Two cameras look out through this front half of a tilting ball. From the ball's centre (x forward, y left, z up), it meets the rear half at x = 0, where the outline is 39 mm in radius about the tilt axis, with flats at y = ±28 and round cheeks 34 mm across. Screws of 2.2 mm come from behind at y = ±14.5, z = 28 and y = ±19, z = -27.5. On the line z = 14, a daylight lens ends at x = 29, behind a window 18 × 1 mm and a shade ring 31 × 2.5 mm. On z = -15.5, a thermal camera has a shoulder at x = 21.75, which must press a foam ring down to 3.75 mm, and a ring 25 × 6.5 mm round its lens. Both camera noses are 14.5 mm across. No point may lie over 50 mm from the centre. The ball is flown in dry weather; 120 are needed yearly.

Flat ring seats don't fit on a round ball. At the top edge of the 31 mm ring, the ball's surface is only 25.5 mm ahead of the centre. So a hood grows from the ball to a flat face at x = 33, and a chin to one at x = 35. Such shapes are simple to sinter in PA12, with the lens seats upright to keep them round.

The wall is 1.8 mm. In front the inside ends flat at x = 25.5, which is 3.75 mm from the thermal camera's shoulder and so sets the squeeze of the foam. Under the window's seat 4 mm of material remain, under the thermal ring 3 mm. Above the thermal ring, where the chin stands out past the hood, its lip is thinnest in the middle. The chin's upper edge lies there at z = -1.8, which makes the lip 1 mm thick and still leaves the daylight ring's seat free, by 0.1 mm. An edge at z = -2.2 would leave a lip of only 0.6 mm, too thin to sinter soundly. Ring and window seats have 0.4 mm of play, and 15.5 mm holes pass the noses.

At the back the shell is cut to 34.4 mm round the cheeks, and four spigots, 4.2 mm across and 1 mm long, enter the rear half. Each has a 1.7 mm pilot hole for its screw. Shallow grooves mark the sides.

CAD program (build123d, mm):

```python
"""Front shell."""

import functools
from build123d import *

TAPPING_PILOT = 1.7
PRINT_PLAY = 0.4  # of a seat in sintered nylon, which strays by 0.25
SMALL_BOSS_D = 5.5
BALL_R = 39
BALL_HALF = 34
BALL_FLAT = 28
BALL_WALL = 1.8
CHEEK_D = 34
SHELL_HOLES = [(side * y, z) for y, z in ((14.5, 28), (19, -27.5)) for side in (1, -1)]
SPIGOT_D = 4.2
FACE_X, CHIN_X, SHELL_ROOM_FORE = 33, 35, 25.5
HOOD_ROOT_X, CHIN_ROOT_X = 14, 20
HOOD = [(14.5, 32.3), (21, 19), (26.5, 3), (10, -4)], [(12, 31.3), (16.5, 23), (19, 3.5), (8, -4)]
CHIN = [(24.5, 3.5), (22, -15), (8.5, -30.5)], [(19.5, 2), (15.8, -17.5), (6.5, -28)]
CHIN_DIP, CHIN_TIP = -1.8, (-32, -29.5)  # the dip leaves a lip of 1 mm over the thermal ring's seat
FLASH = [(4, 29.3), (11.5, 28), (23.5, 17.3), (22.7, 16.3), (12, 20.6), (2, 22.3), (2, 23.2), (12.2, 21.5), (20.6, 18.2), (11, 26.8), (4, 28)]
DAY_Z = 14
DAY_RING = (31, 2.5)
THERMAL_Z = -15.5
THERMAL_RING = (25, 6.5)
WINDOW_D, WINDOW_T, LENS_WAY_D = 18, 1, 15.5
ADD, CUT, COMMON = Mode.ADD, Mode.SUBTRACT, Mode.INTERSECT
STANDING = (Align.CENTER, Align.CENTER, Align.MIN)
SIDES = (1, -1)
X = Vector(1, 0, 0)
Y = Vector(0, 1, 0)


def mirrored(half):
    """A whole outline from its half on the positive side."""
    return [*half, *[(-u, v) for u, v in half[::-1]]]


def outline(points, plane=Plane.XY):
    with BuildSketch(plane) as sketch:
        with BuildLine():
            Polyline(*points, close=True)
        make_face()
    return sketch.sketch


def block(x, y, z, mode=ADD):
    """A box between two values along each axis."""
    with Locations((sum(x) / 2, sum(y) / 2, sum(z) / 2)):
        Box(abs(x[1] - x[0]), abs(y[1] - y[0]), abs(z[1] - z[0]), mode=mode)


def rods(starts, way, d, length, mode=ADD):
    """Bosses or holes from each start along a way."""
    with Locations(*[Plane(start, z_dir=way) for start in starts]):
        Cylinder(d / 2, length, align=STANDING, mode=mode)


@functools.cache
def ball(wall):
    """The body of the camera ball about the tilt axis, or with a wall the room inside it."""
    with BuildPart() as body:
        with BuildSketch():
            Ellipse(BALL_R - wall, BALL_HALF - wall)
            Rectangle(2 * BALL_R, 2 * (BALL_FLAT - wall), align=(Align.MAX, Align.CENTER), mode=COMMON)
        revolve(axis=Axis.Y)
    return body.part


def chin_section(half, tip, x):
    corner, cheek, jaw = half
    with BuildSketch(Plane.YZ.offset(x)) as sketch:
        with BuildLine():
            ThreePointArc(corner, (0, CHIN_DIP), (-corner[0], corner[1]))
            Spline(corner, cheek, jaw, (0, tip), *[(-y, z) for y, z in (jaw, cheek, corner)])
        make_face()
    return sketch.sketch


everywhere = (-2 * BALL_R, 2 * BALL_R)
with BuildPart() as room:
    add(ball(BALL_WALL))
    block((SHELL_ROOM_FORE, 2 * BALL_R), everywhere, everywhere, CUT)
    rods([(0, y, z) for y, z in SHELL_HOLES], X, SMALL_BOSS_D, BALL_R, CUT)
with BuildPart() as flash:
    for side in SIDES:
        extrude(outline([(x, side * z) for x, z in FLASH], Plane.XZ), amount=BALL_HALF, both=True)
    block(everywhere, (-HOOD[0][1][0] + 2, HOOD[0][1][0] - 2), everywhere, CUT)
    add(ball(0.5), mode=CUT)
with BuildPart() as shell:
    add(ball(0))
    block((0, FACE_X - 1), everywhere, everywhere, COMMON)
    add(flash.part, mode=CUT)
    loft([outline(mirrored(half), Plane.YZ.offset(x)) for half, x in zip(HOOD, (HOOD_ROOT_X, FACE_X))])
    loft([chin_section(*row) for row in zip(CHIN, CHIN_TIP, (CHIN_ROOT_X, CHIN_X))])
    add(room.part, mode=CUT)
    rods([(0, -BALL_HALF, 0)], Y, CHEEK_D + PRINT_PLAY, 2 * BALL_HALF, CUT)
    rods([(0, y, z) for y, z in SHELL_HOLES], -X, SPIGOT_D, 1)
    rods([(-1, y, z) for y, z in SHELL_HOLES], X, TAPPING_PILOT, 9, CUT)
    # Seats of the lens rings and of the daylight window
    for x, z, (d, length) in ((FACE_X, DAY_Z, DAY_RING), (CHIN_X, THERMAL_Z, THERMAL_RING)):
        rods([(x - length, 0, z)], X, d + PRINT_PLAY, BALL_R, CUT)
        rods([(x, 0, z)], -X, LENS_WAY_D, x - SHELL_ROOM_FORE + 4, CUT)
    rods([(FACE_X - DAY_RING[1], 0, DAY_Z)], -X, WINDOW_D + PRINT_PLAY, WINDOW_T, CUT)

result = shell.part
```
